- Frames a pair of ultrasonic sensors on the rounded front corner of a robot's base, and hides the edges of their holes.
- Datum: the point on the shell midway between the sensors. The shell there is rounded to a radius of 124.4 mm, and leans inward by 1 in 60 toward the top.
- Sensors: 16 mm diameter, 13.5 mm to each side of the datum, level, both axes parallel to the shell's normal at the datum. Their faces lie 1 mm behind the tangent plane there. The shell's holes are 16.2 mm.
- It must leave the sensors' faces uncovered and stand out no more than 3 mm.
- No load but wiping and light knocks.
- 100 a year.

A flat frame would stand off the round corner at its ends, so this one is curved like the shell. Printed PA12 gives that curve without a tool; it is then painted.

The back follows the 124.4 mm radius with 0.15 mm left for glue, and the front stands 1.8 mm off the shell, which makes it 1.65 mm thick. The outline is a 54 × 24 mm slot shape round both sensors. Its two holes are 16.2 mm, parallel to each other like the sensors, and leave 3.9 mm of frame above and below, 5.4 mm at the ends and 10.8 mm between them. It needs no screws, since nothing pulls on it.

The model, in FreeCAD:

```python
"""Sonar bezel. It lies on the round of the corner: the origin is the datum, z points squarely out of the shell and y up along it."""

import FreeCAD as App
import Part
from FreeCAD import Vector

BOND = 0.1
BASE_HEM = 162
BASE_PLAN = (256, 331, 125)
DRAFT = 1 / 60
SONAR_Z = 196
SONAR_PITCH = 27
SONAR_FACE = (54, 24)
SONAR_D = 16
X, Y, Z = Vector(1, 0, 0), Vector(0, 1, 0), Vector(0, 0, 1)


def stadium(size, z):
    r = size[1] / 2
    u = size[0] / 2 - r
    return Part.Face(Part.Wire([
        Part.LineSegment(Vector(-u, -r, z), Vector(u, -r, z)).toShape(),
        Part.Arc(Vector(u, -r, z), Vector(u + r, 0, z), Vector(u, r, z)).toShape(),
        Part.LineSegment(Vector(u, r, z), Vector(-u, r, z)).toShape(),
        Part.Arc(Vector(-u, r, z), Vector(-u - r, 0, z), Vector(-u, -r, z)).toShape(),
    ]))


radius = BASE_PLAN[2] - DRAFT * (SONAR_Z - BASE_HEM)
bezel = stadium(SONAR_FACE, -5).extrude(Z * 10)

ring = Part.makeCylinder(radius + 1.8, 40, Vector(0, 0, -20))
ring = ring.cut(Part.makeCylinder(radius + 1.5 * BOND, 40, Vector(0, 0, -20)))
ring.rotate(Vector(0, 0, 0), X, 90)
ring.translate(Vector(0, 0, -radius))
bezel = bezel.common(ring)

holes = [Part.makeCylinder(SONAR_D / 2 + BOND, 10, Vector(x, 0, -5)) for x in (-SONAR_PITCH / 2, SONAR_PITCH / 2)]
bezel = bezel.cut(holes).removeSplitter()

result = bezel
Part.show(result)
```
